Each thigh cuff of a walking exoskeleton closes over the front of the leg with two toothed plastic straps, 22 mm wide and 80 mm apart in height. Under every strap goes a pad that spreads its pressure, following it from the inner side of the thigh, round a bend of about 50 mm radius, across some 130 mm of front to the buckle. The strap, 2 mm thick, runs through loops sewn on the pad's outer face, which hold the pad. A strap presses with up to 200 N, over clothing or bare skin, for hours at a time, and the pads are wiped and sweated on daily. The order is for 200 a year.

Pressure on the skin decides the width. A bare strap would press 200 N on 22 x 130 mm, or 70 kPa; a pad 56 mm wide brings that down to 27 kPa, if it spreads the force evenly. That is still six times the 4.3 kPa or so that closes the skin's smallest vessels, so the skin bears 200 N only in passing peaks, not for hours, and no pad that fits under straps 80 mm apart is wide enough to change that. The lead engineer must therefore decide, before the pads are used, whether the cuff can do with less than 200 N for hours: the instructions must limit a strap's steady press to 12 N, and have the skin looked at in every break. Fabric this soft presses mostly under the strap itself, and on those 22 x 130 mm 12 N is 4.2 kPa. Two pads 80 mm apart still leave 24 mm between them, so they don't rub and air reaches the leg.

It is padded fabric 5 mm thick, cut as a flat strip about 180 mm long, which covers the bend at the inner thigh and stops near the buckle. It needs no forming, because the strap bends it to the leg. The corners are rounded to 4 mm, and a line of stitches runs 3 mm inside the edge all round, so the layers can't part when the pad is wiped. The model shows this line as a groove 0.2 mm deep on the skin side. The straight end next to the buckle is only 4.5 mm long; 5 mm inside the edge, the line's end would fall in the bend before it, where the model's groove would fill the whole 47 mm between the lines.

Without loops for the strap the pad would drop off when the buckle is opened. So two loops of webbing, 15 mm wide and 1.5 mm thick, are sewn across its outer face. The middle of one lies 14 mm from the inner end, where the bend begins, that of the other 30 mm from the end at the buckle. Each has 24 mm between its seams and 3 mm of height, so the strap, 22 x 2 mm, slides through from its free end.

The model, in build123d:

```python
"""Thigh pad."""

import functools
import math
from build123d import *

Z = Vector(0, 0, 1)
SOLE_HALF = 56
BALL_OUT = 62
CUP_HALF = 54
EAR_T = 2
FOOT_STRAPS = {"Instep": (-25, 22, 45, 88, 62), "Toe": (-138, 16, 25, 46, 48)}  # rivet y and z, lean, arch height, pad width
STRAP_SPANS = {"Instep": (-CUP_HALF, CUP_HALF), "Toe": (-SOLE_HALF - EAR_T, BALL_OUT + EAR_T)}
THIGH_CUFFS = {"Thigh": (84, 66, 40), "Medium thigh": (74, 56, 34), "Small thigh": (64, 46, 28)}
CUFFS = {name: (*radii, 136, 80, 56, 17) for name, radii in THIGH_CUFFS.items()} | {"Shin": (66, 50, 30, 114, 72, 42, 30)}
SHELL_T = 3
LINER_T = 8
PAD_T = 5
LADDER_T = 2
BUCKLE_BASE = 5.5
HEM = 3  # keeps the end of the stitch line out of the bend next to the buckle
STITCH = (1, 0.2)
RIVET_HOLE = 4.2
WEBBING_T = 1.5
LOOP_W, LOOP_SEAM, LOOP_SINK = 15, 8, 1  # webbing, what is sewn down on each side, and its depth in the pad
LOOP_ROOM, LOOP_AT = (24, 3), (14, 30)  # width and height for the strap; middles, from the inner end and from the buckle's


class Strip:
    """Sheet that is folded along parallel lines. Its underside follows the corners (x, y, radius) in XY, moved to the right by offset;
    the material lies to the right of that path, and its width runs along Z. In the blank, x runs along the path and y is Z."""

    def __init__(self, thickness, *corners, offset=0):
        self.thickness, self.flats, self.bends = thickness, [], []
        points = [Vector(corner[:2]) for corner in corners]
        ways = [(b - a).normalized() for a, b in zip(points, points[1:])]
        turns = [math.atan2(b.cross(a).Z, a.dot(b)) for a, b in zip(ways, ways[1:])]
        setbacks = [0, *(corner[2] * math.tan(abs(turn) / 2) for corner, turn in zip(corners[1:], turns)), 0]
        run = 0
        for k, way in enumerate(ways):
            length = (points[k + 1] - points[k]).length - setbacks[k] - setbacks[k + 1]
            if length > 1e-6:
                start = points[k] + way * setbacks[k] + way.cross(Z) * offset
                self.flats.append((run, run + length, Plane(start - way * run, way, way.cross(Z))))
                run += length
            if k < len(turns):
                inside = corners[k + 1][2] + (-offset - thickness if turns[k] > 0 else offset)
                earlier = self.bends.pop()[0] if length <= 1e-6 else 0
                self.bends.append((earlier + math.degrees(turns[k]), inside))
                run += abs(turns[k]) * (inside + thickness / 2)
        self.length = run

    def middle(self, flat):
        return (self.flats[flat][0] + self.flats[flat][1]) / 2

    def at(self, run, across=0, height=0):
        """The place on the folded piece of a point of the blank."""
        return next(Location(plane) for start, end, plane in self.flats if run <= end + 1e-6) * Pos(run, across, height)

    def fold(self, blank, layer=None, mode=Mode.ADD):
        """Adds the folded blank to the current part, or only a layer of it, between two heights over the underside."""
        def between(start, end):
            return (blank & Face(Wire.make_polygon([(start, -999), (end, -999), (end, 999), (start, 999)]))).faces()

        low, high = layer or (0, self.thickness)
        lengths = [Solid.extrude(plane.offset(low) * face, plane.z_dir * (high - low)) for start, end, plane in self.flats for face in between(start, end)]
        for (angle, inside), (_, start, plane), (end, _, _) in zip(self.bends, self.flats, self.flats[1:]):
            axis = Axis(plane.from_local_coords((start, 0, inside + self.thickness if angle > 0 else -inside)), Z * -angle)
            for span in (face.bounding_box() for face in between(start, end)):
                section = [(start, span.min.Y, low), (start, span.max.Y, low), (start, span.max.Y, high), (start, span.min.Y, high)]
                lengths.append(Solid.revolve(plane * Face(Wire.make_polygon(section)), abs(angle), axis))
        add(lengths[0].fuse(*lengths[1:], tol=1e-4), mode=mode)


def hem(blank):
    """The line of stitches along a cloth blank's bound edge."""
    edge = blank.face().outer_wire()
    return Sketch() + (Face(edge.offset_2d(STITCH[0] / 2 - HEM)) - Face(edge.offset_2d(-STITCH[0] / 2 - HEM)))


@functools.cache
def foot_strips(name):
    """Tongue, ladder and pad of a foot strap. The tongue carries the buckle, and the ladder runs through it."""
    arch, half = FOOT_STRAPS[name][3], (STRAP_SPANS[name][1] - STRAP_SPANS[name][0]) / 2
    over = arch + LADDER_T + BUCKLE_BASE
    return (Strip(LADDER_T, (half, -10), (half, arch, 36), (-15, arch)), Strip(LADDER_T, (half, -10), (half, over, 36), (-55, over)),
            Strip(PAD_T, (48, arch - 24), (30, arch, 24), (-30, arch, 24), (-48, arch - 24), offset=-PAD_T))


@functools.cache
def cuff_strips(name):
    """Shell, liner, ladder and front pad of a cuff. Origin in its middle; the leg frame lies at +x."""
    r, corner, small = CUFFS[name][:3]
    knuckle = r * math.tan(math.radians(22.5))

    def diagonal(out, along):
        return tuple(Vector(r + out, -along).rotate(Axis.Z, -45))[:2]

    shell = ((-r, corner - r + 4), (-r, r, corner), (r, r, corner), (r, -knuckle, small), diagonal(0, 11))
    turn = (knuckle + BUCKLE_BASE * math.sqrt(2), -r, small - 14)
    return (Strip(SHELL_T, *shell), Strip(LINER_T, *shell, offset=SHELL_T), Strip(LADDER_T, (-r, 10), (-r, -r, corner - 12), turn, diagonal(BUCKLE_BASE, -34)),
            Strip(PAD_T, (-r, corner - r + 2), (-r, -r, corner - 12), turn, diagonal(BUCKLE_BASE, 14), offset=-PAD_T))


def make_band_piece(strip, width, radius, holes=(), rows=(0,), d=RIVET_HOLE, hemmed=False):
    """A strap or pad of one width, with round corners and rivet holes."""
    with BuildPart() as strap:
        with BuildSketch(mode=Mode.PRIVATE) as blank:
            RectangleRounded(strip.length, width, radius, align=(Align.MIN, Align.CENTER))
            for run in holes:
                with Locations(*[(run, across) for across in rows]):
                    Circle(d / 2, mode=Mode.SUBTRACT)
        strip.fold(blank.sketch)
        if hemmed:
            strip.fold(hem(blank.sketch), (-1, STITCH[1]), Mode.SUBTRACT)
    return strap.part


def add_strap_loop(place):
    """Webbing across the pad's outer face, sewn down on both sides of the strap. It is sunk a little, as the pad bends away under it."""
    room, height = LOOP_ROOM
    with Locations(place * Pos(0, 0, height + WEBBING_T / 2)):
        Box(LOOP_W, room + 2 * WEBBING_T, WEBBING_T)
    for width, top in ((WEBBING_T, height + WEBBING_T), (LOOP_SEAM, WEBBING_T)):  # the loop's sides, then its sewn ends
        with Locations(*[place * Pos(0, side * (room + width) / 2, (top - LOOP_SINK) / 2) for side in (1, -1)]):
            Box(LOOP_W, width, top + LOOP_SINK)


name = "Thigh"

sizes = (cuff_strips(name)[3], CUFFS[name][5], 4) if name in CUFFS else (foot_strips(name)[2], FOOT_STRAPS[name][4], 17)

with BuildPart() as pad:
    add(make_band_piece(*sizes, hemmed=True))
    for run in (LOOP_AT[0], sizes[0].length - LOOP_AT[1]):
        add_strap_loop(sizes[0].at(run, 0, PAD_T))

result = pad.part
```
